This part closes the rear end of the tub that holds a cleaning robot's battery and electronics. The robot works outdoors in spray. A cross wall 25 mm behind shields this end; its flanges join it 0 and 123 up, and bring in the tracks' load.

Positions are from the middle of the lower edge, seen from behind (right, up), in mm.

- Tub: a folded 2 mm aluminium U, 344 wide and 140 high outside, with 4 mm outside corner radii. The joint must be tight.
- Exit filter, 80 square, inside at (−115, 60): four M4 screws on a 71.5 square; 45 m³/h of air leaves here.
- Latch keeper, inside: two M5 screws at (54, 105) and (100, 105).
- Charging socket at (125, 61), with an M20 neck.
- Two sensor leads at (±140, 130), each in a grommet for a 14 × 8 slot. They pass over the upper flange.
- 300 a year.

Everything this end carries can be cut into a flat sheet, so it is a laser-cut blank of 2 mm 5052-H32 with no bends. It matches the tub's sheet, and is welded to it and to the cross wall's flanges. The lower corners have the 4 mm radius of the tub's folds, so nothing stands out past the seam.

The grille is seven slots of 60 × 6.5 mm at 9.5 mm pitch, with 3 mm webs between them. They open about 2,670 mm², so 45 m³/h (12.5 l/s) leaves at 4.7 m/s.

A 2 mm sheet would give an M5 screw only 2.5 threads. The filter and keeper holes are therefore 5.4 and 6.4 mm, for pressed-in M4 and M5 nuts. The socket's hole is 20.3 mm. The lead slots lie 3 mm above the cross wall's flange, and leave 6 mm of sheet up to the rim. A grommet's lip reaches 2 mm past its slot, which leaves only 1 mm for the bead on top of that flange, where a fillet weld needs 2 mm or more. A bead along the whole flange would keep the lip from lying flat, so the weld stops for 26 mm at each slot, centred on it. This clears the 18 mm lip by 4 mm at each end, and leaves 292 mm of bead on the 344 mm edge. The tub stays tight, as the sheet behind the gap is whole.

The model, in build123d:

```python
"""Tub rear."""

from build123d import *

THIN = 2
PLATE = 5
CLINCH_HOLE = {4: 5.4, 5: 6.4, 6: 8.7}
M20 = (20, 1.5)
SIDES = (1, -1)  # right, left
BELLY = 25
TUB_W = 344
TUB_H = 140
TAIL_GROMMET_X = 140
TAIL_GROMMET_Z = 155
TAIL_SLOT = (14, 8)  # the upper flange's weld stops for 26 at each, centred on it, to clear the grommet's lip
VENT_AT = (-115, 85)
FAN_PITCH = 71.5
GRILLE = (60, 6.5)
GRILLE_SLOTS = 7
GRILLE_PITCH = 9.5
CHARGE_AT = (125, 86)
KEEPER_X = 77
KEEPER_PITCH = 46
KEEPER_SCREW_Z = 130


def oblong(w, l):
    return [(-w / 2, -l / 2), (w / 2, -l / 2), (w / 2, l / 2), (-w / 2, l / 2)]


def discs(plane, d, spots=((0, 0),)):
    with BuildSketch(plane) as sketch:
        with Locations(*spots):
            Circle(d / 2)
    return sketch.sketch


def slots(plane, length, width, spots=((0, 0),), turn=0):
    with BuildSketch(plane) as sketch:
        with Locations(*spots):
            SlotOverall(length, width, rotation=turn)
    return sketch.sketch


def pierce(sketch, depth=PLATE):
    """Cuts the sketch through the sheet that it lies on."""
    extrude(sketch, amount=depth, both=True, mode=Mode.SUBTRACT)


ASTERN = (0, -1, 0)
RIGHT = (1, 0, 0)
END_FACE = Plane((0, 0, -BELLY), x_dir=RIGHT, z_dir=ASTERN)  # seen from behind; heights count from the glass under the robot, BELLY below this sheet's lower edge


def fan_screws(at):
    return [(at[0] + x, at[1] + z) for x, z in oblong(FAN_PITCH, FAN_PITCH)]


def tub_end(air):
    """An end of the tub with its grille; the cross wall before it keeps the spray off"""
    with BuildSketch(Plane.XZ) as outline:
        Rectangle(TUB_W, TUB_H, align=(Align.CENTER, Align.MIN))
        fillet(outline.vertices().group_by(Axis.Y)[0], 2 * THIN)
    extrude(outline.sketch, amount=THIN / 2, both=True)
    pierce(slots(END_FACE, *GRILLE, [(air[0], air[1] + (k - GRILLE_SLOTS // 2) * GRILLE_PITCH) for k in range(GRILLE_SLOTS)]))
    pierce(discs(END_FACE, CLINCH_HOLE[4], fan_screws(air)))


KEEPER_SCREWS = [(KEEPER_X + s * KEEPER_PITCH / 2, KEEPER_SCREW_Z) for s in SIDES]
TAIL_GROMMETS = [(s * TAIL_GROMMET_X, TAIL_GROMMET_Z) for s in SIDES]

with BuildPart() as p:
    tub_end(VENT_AT)
    pierce(slots(END_FACE, *TAIL_SLOT, TAIL_GROMMETS))
    pierce(discs(END_FACE, CLINCH_HOLE[5], KEEPER_SCREWS))
    pierce(discs(END_FACE, M20[0] + 0.3, [CHARGE_AT]))

result = p.part
```
